Twelve of these pistons, moved together, draw and deliver up to 10 µL each in a hand-held pipette. The working stroke is 13 mm up from home and 2 mm down to blow out, with 0.8 mm of overrun at both ends.

The piston hangs in a pocket of a moving bar. From the pocket's floor, downward, at home:
- the pocket is 3.5 mm across and 1.4 mm deep, closed by a strip with a 1.3 mm hole;
- an O-ring on the strip, 0.74 × 1.02 mm and pressed to 0.8 mm, pushes the piston up against the floor with about 3.6 N (estimate);
- a fixed guide of 1.15 mm bore starts at 9.8 mm;
- a fixed, greased O-ring of the same size lies between 13.2 and 14.4 mm, in a pocket 2.66 mm across;
- the cylinder narrows at 32.4 mm.

An aged seal drags with 0.75 N. Sample vapour reaches the piston. Make 60,000 a year.

The diameter sets the dose. At 1 mm, 13 mm of stroke sweeps 0.785 × 13 = 10.2 µL. It also leaves (2.66 − 1) / 2 = 0.83 mm for the fixed ring's 1.02 mm cord, a squeeze of 19%.

At 60,000 a year I head it from 316 stainless wire, then grind it centreless, because the seal runs on this surface. Passivating protects it from the vapour.

The head is 2.2 mm across and 0.6 mm thick. It fills the pocket's depth above the pressed ring and covers the ring's centre line, about 2 mm across once stretched over the 1 mm shank. It needs less than 3 wire diameters of stock. Its flat top bears on the pocket's floor and can slide sideways, so the piston follows its seal.

Below the head it is 28.5 mm long. At the lowest stop the end stays 0.5 mm clear of the cylinder's step. At the highest, the full diameter still reaches 0.3 mm past the seal's room. The last 0.6 mm tapers to 0.6 mm, and the end's edge is rounded to 0.2 mm radius, to enter the ring without cutting it. The taper alone could still cut: the pocket closes the ring's bore to about 2.66 − 2 × 1.02 = 0.62 mm, and the guide lets the piston stand (1.15 − 1) / 2 = 0.075 mm off centre, so a sharp edge could land up to 0.065 mm onto the rubber. The radius leaves a flat 0.31 mm across. Off centre, this reaches 0.31 / 2 + 0.075 = 0.23 mm from the ring's axis, inside the bore's 0.31 mm, so the rubber meets only the round.

The part in build123d (millimetres):

```python
"""Piston. Ground pin with a head. X points up from the head's underside; the pocket's floor is at x = 0.6"""

from build123d import *

PISTON_D, PISTON_L, PISTON_POINT, PISTON_HEAD_D, PISTON_HEAD = 1, 28.5, 0.6, 2.2, 0.6


def turned(*rows):
    """A round piece about X, from the corners (x, diameter) of its section."""
    with BuildPart() as part:
        with BuildSketch():
            Polygon(*[(x, d / 2) for x, d in rows], align=None)
        revolve(axis=Axis.X)
    return part.part


with BuildPart() as part:
    add(turned((-PISTON_L, 0), (-PISTON_L, 0.6), (PISTON_POINT - PISTON_L, PISTON_D), (0, PISTON_D), (0, PISTON_HEAD_D), (PISTON_HEAD, PISTON_HEAD_D), (PISTON_HEAD, 0)))
    fillet(part.faces().sort_by(Axis.X)[-1].edges(), 0.2)
    fillet(part.faces().sort_by(Axis.X)[0].edges(), 0.2)  # the end enters the fixed ring without cutting it

result = part.part
```
